Please design the outer ring of an angular contact ball bearing for pumps, 20,000 a year. Datum: the bearing axis, with z = 0 at the ball centres.

- Housing: 90 H7 bore. Its shoulder meets the ring's face at z = +10, with an opening of at most 83 mm and a fillet up to 1 mm. The other face is at z = −10.
- Balls: fourteen, 12.7 mm, on a 69.8 mm circle. They press outward and toward +z, 25° from the radial plane. Seated on the inner ring, they fill a circle of 82.452 mm.
- Cage: 74.8 mm outside, z = ±9.

Worst loads are 30.5 kN thrust toward +z (5.2 kN a ball) or 30.5 kN radial (about 10.5 kN on the worst ball). Lubricant reaches 120 °C.

The ring goes over the complete ball set from the +z side and must then hold it captive against handling. Assembly can heat the ring to 120 °C and chill the set to −20 °C, no further.

Thrust goes one way only, so I put a full shoulder at +z and open the −z side for assembly.

The groove radius is 6.731 mm, 0.53 of the ball, centred on the 25° load line. Its bottom is 82.57 mm across, giving 0.119 mm of radial play. The 77.4 mm shoulder stands 2.6 mm above that and clears the cage by 1.3 mm a side.

A shallow cone leads the balls in and ends in an 82.33 mm lip. It overlaps the ball set by 0.12 mm, just over the play, so a sideways shift does not free a ball. Heat opens the lip by 0.098 mm and chilling shrinks the set by 0.039 mm, so it passes with 0.017 mm to spare.

The +z corner has a 3.2 mm lead-in that clears the housing fillet. The −z corner is R1, as that face is narrow.

I turn it from annealed 100Cr6 tube and harden it to 61 HRC. Raceway and lip are ground in one holding, then the raceway is honed.

CAD program (CadQuery, mm):

```python
"""Outer ring."""

from math import cos, hypot, radians, sin, sqrt, tan
import cadquery as cq

OUTSIDE = 90
WIDTH = 20
LEAD_LENGTH = 3.2
LEAD_ANGLE = 20
CORNER_R = 1.2
NARROW_CORNER_R = 1
BALL_D = 12.7  # 1/2 inch, ISO 3290
PITCH_D = 69.8
CONTACT_ANGLE = 25
GROOVE_EDGE_R = 0.2  # blends the raceway into the high shoulder
INNER_GROOVE_R = 0.52 * BALL_D  # as ISO 76 rates it
SHOULDER_CHAMFER = 0.7
OUTER_SHOULDER_D = 77.4  # its edge at the +z face is broken by SHOULDER_CHAMFER
OUTER_GROOVE_R = 0.53 * BALL_D  # as ISO 76 rates it
MOUTH_D = 83.5
MOUTH_CHAMFER = 0.5
LIP_OVERLAP = 0.12  # on the diameter, no less than the radial play, so that the balls can't walk over it


def on_load_line(distance):
    """(radius, z) of the point so far from a ball's centre toward its contact with the outer ring."""
    return PITCH_D / 2 + distance * cos(radians(CONTACT_ANGLE)), distance * sin(radians(CONTACT_ANGLE))


INNER_GROOVE_AT = on_load_line(INNER_GROOVE_R - BALL_D / 2)
OUTER_GROOVE_AT = on_load_line(BALL_D / 2 - OUTER_GROOVE_R)
BALL_SET_D = 2 * (INNER_GROOVE_AT[0] - INNER_GROOVE_R + BALL_D)
LIP_D = BALL_SET_D - LIP_OVERLAP
LIP_Z = OUTER_GROOVE_AT[1] - sqrt(OUTER_GROOVE_R**2 - (LIP_D / 2 - OUTER_GROOVE_AT[0]) ** 2)
LEAD_DEPTH = LEAD_LENGTH * tan(radians(LEAD_ANGLE))

outside, face = OUTSIDE / 2, WIDTH / 2

# Where the groove runs out into the high shoulder
groove_end_z = OUTER_GROOVE_AT[1] + sqrt(OUTER_GROOVE_R**2 - (OUTER_SHOULDER_D / 2 - OUTER_GROOVE_AT[0]) ** 2)

# The mouth's chamfer takes the same length off the face and the relief cone
relief_r, relief_z = LIP_D / 2 - MOUTH_D / 2, LIP_Z + face
chamfer_share = MOUTH_CHAMFER / hypot(relief_r, relief_z)

# Relief cone and lip at the front, high shoulder at the rear
ring = (
    cq.Workplane("XZ")
    .moveTo(MOUTH_D / 2 + MOUTH_CHAMFER, -face)
    .lineTo(outside, -face)
    .lineTo(outside, face - LEAD_LENGTH)
    .lineTo(outside - LEAD_DEPTH, face)
    .lineTo(OUTER_SHOULDER_D / 2 + SHOULDER_CHAMFER, face)
    .lineTo(OUTER_SHOULDER_D / 2, face - SHOULDER_CHAMFER)
    .lineTo(OUTER_SHOULDER_D / 2, groove_end_z)
    .threePointArc(
        (OUTER_GROOVE_AT[0] + OUTER_GROOVE_R, OUTER_GROOVE_AT[1]),
        (LIP_D / 2, LIP_Z),
    )
    .lineTo(MOUTH_D / 2 + chamfer_share * relief_r, -face + chamfer_share * relief_z)
    .close()
    .revolve(360, (0, 0, 0), (0, 1, 0))
)

ring = ring.edges(cq.selectors.NearestToPointSelector((0, 0, groove_end_z))).fillet(GROOVE_EDGE_R)
ring = ring.faces(">Z").edges(cq.selectors.RadiusNthSelector(-1)).fillet(CORNER_R)
ring = ring.faces("<Z").edges(cq.selectors.RadiusNthSelector(-1)).fillet(NARROW_CORNER_R)

result = ring
```
